This is the first arbor after the spring barrel in a small clockwork. Heights count from the lower plate's upper face.

The upper plate's lower face is at 19.6 mm. Both plates are brass, 2 mm thick, with pivot holes of 1.3 mm, and nothing may stand out of them. The barrel's axis is 19.8 mm away. Its ring has 120 teeth of module 0.3, shifted by -0.3, from 14.0 to 15.8 mm, and must turn this arbor ten times as fast. Other discs on the barrel, up to 17.4 mm in radius, pass close by above and below the ring.

The arbor carries a brass wheel whose underside lies at 0.3 mm. The wheel has a hub 4 mm across and 2.5 mm long with a bore of 2.5 mm, which a lead-in opens to 3.1 mm at the upper end, and must be held at that height.

The barrel gives up to 240 N mm. Speed is 40 rpm, with clock oil, for decades. We make 300 a year.

Ten to one asks for 12 teeth. Shifted by +0.3 they match the ring, and escape undercutting. They stand 0.3 mm past the ring at each side.

The torque is 24 N mm, so a tooth carries 24/1.8 = 13 N. I cut pinion and arbor from one piece of O1 tool steel, turned, hobbed, hardened and ground, because steel this small wears first at teeth and pivots.

The pivots are 1.26 mm. The upper one takes about 10 N, which bends it with some 56 MPa at its shoulder. Shoulders leave 0.05 mm of shake at each plate, and both ends stay inside the plates.

The wheel is pressed on from below, on a seat of 2.52 mm, up to a collar of 3.6 mm diameter from 2.8 to 3.3 mm, which sets its height. The collar bears on the hub's flat end and passes the barrel's discs with 0.6 mm to spare. A plain shoulder of 2.9 mm would not hold the wheel: it is narrower than the 3.1 mm mouth of the bore and would enter it by 0.1 mm, so the wheel could ride up to 0.4 mm. From the collar to the teeth the arbor is 2.9 mm thick. The 2.9 mm stays below the teeth's root of 3.03 mm, so the hob runs out freely, and clear of the barrel's discs. The collar ends 10.4 mm below the teeth, out of the hob's way.

The part in CadQuery (millimetres):

```python
"""Second pinion. z = 0 lies 4.4 mm below the lower plate's upper face."""

import math
import cadquery as cq


def polar(radius, angle):
    return (radius * math.cos(math.radians(angle)), radius * math.sin(math.radians(angle)))


PRESS = 0.02
END_PLAY = 0.05
FLOOR_Z = 1.6
FLOOR_T = 0.8
PLATE_T = 2
BOTTOM_Z = FLOOR_Z + FLOOR_T
DECK, TOP_Z = BOTTOM_Z + PLATE_T, 24
TOP = TOP_Z + PLATE_T
FIRST_MESH = (0.3, 120, 12, 0.3)
BACKLASH = 0.03
PIVOT = 1.3
PIVOT_PLAY = 0.04
WHEEL_SEAT = 2.5
WHEEL_Z = 4.7
WHEEL_HUB = (4, 2.5)
WHEEL_COLLAR = (3.6, 0.5)  # wider than the mouth of the hub's bore, so that it bears on the hub's flat end
RING_Z = 18.4
ARBOR_END = BOTTOM_Z + 0.2
DRUM_Z = (9, 20.2)


def turned(start, rows, chamfer=0.1):
    """A turned piece from its rows (diameter, z at which it ends)."""
    points, z = [], start
    for d, end in rows:
        points += [(d / 2, z), (d / 2, end)]
        z = end
    first, last = points[0][0], points[-1][0]
    profile = [
        (0, start),
        (first - chamfer, start),
        (first, start + chamfer),
        *points[1:-1],
        (last, z - chamfer),
        (last - chamfer, z),
        (0, z),
    ]
    return cq.Workplane("XZ").polyline(profile).close().revolve(360, (0, 0), (0, 1))


def gear(module, teeth, shift, z0, z1):
    """Involute teeth of 20 degrees, one of them on the x axis."""
    pressure, pitch = math.radians(20), module * teeth / 2
    base, tip, root = pitch * math.cos(pressure), pitch + module * (1 + shift), pitch - module * (1.25 - shift)

    def half(r):
        roll = math.acos(min(base / r, 1))
        return math.degrees(
            (math.pi / 2 + 2 * shift * math.tan(pressure)) / teeth
            - BACKLASH / 2 / pitch
            + math.tan(pressure) - pressure - math.tan(roll) + roll
        )

    radii = [root, (root + tip) / 2, tip]
    profile = cq.Workplane("XY", origin=(0, 0, z0)).moveTo(*polar(root, -half(root)))
    for k in range(teeth):
        at = 360 * k / teeth
        up = [polar(r, at - half(r)) for r in radii]
        down = [polar(r, at + half(r)) for r in radii[::-1]]
        profile = (
            profile.threePointArc(up[1], up[2])
            .lineTo(*down[0])
            .threePointArc(down[1], down[2])
        )
        if k < teeth - 1:
            profile = profile.lineTo(*polar(root, at + 360 / teeth - half(root)))
    return profile.close().extrude(z1 - z0)


SECOND_PINION_Z = (RING_Z - 0.3, DRUM_Z[1] + 0.3)
SECOND_ROWS = [
    (PIVOT - PIVOT_PLAY, DECK + END_PLAY),
    (WHEEL_SEAT + PRESS, WHEEL_Z + WHEEL_HUB[1]),
    (WHEEL_COLLAR[0], WHEEL_Z + WHEEL_HUB[1] + WHEEL_COLLAR[1]),
    (2.9, SECOND_PINION_Z[1]),
    (2.5, TOP_Z - END_PLAY),
    (PIVOT - PIVOT_PLAY, TOP - 0.1),
]

result = turned(ARBOR_END, SECOND_ROWS).union(
    gear(FIRST_MESH[0], FIRST_MESH[2], FIRST_MESH[3], *SECOND_PINION_Z)
)
```
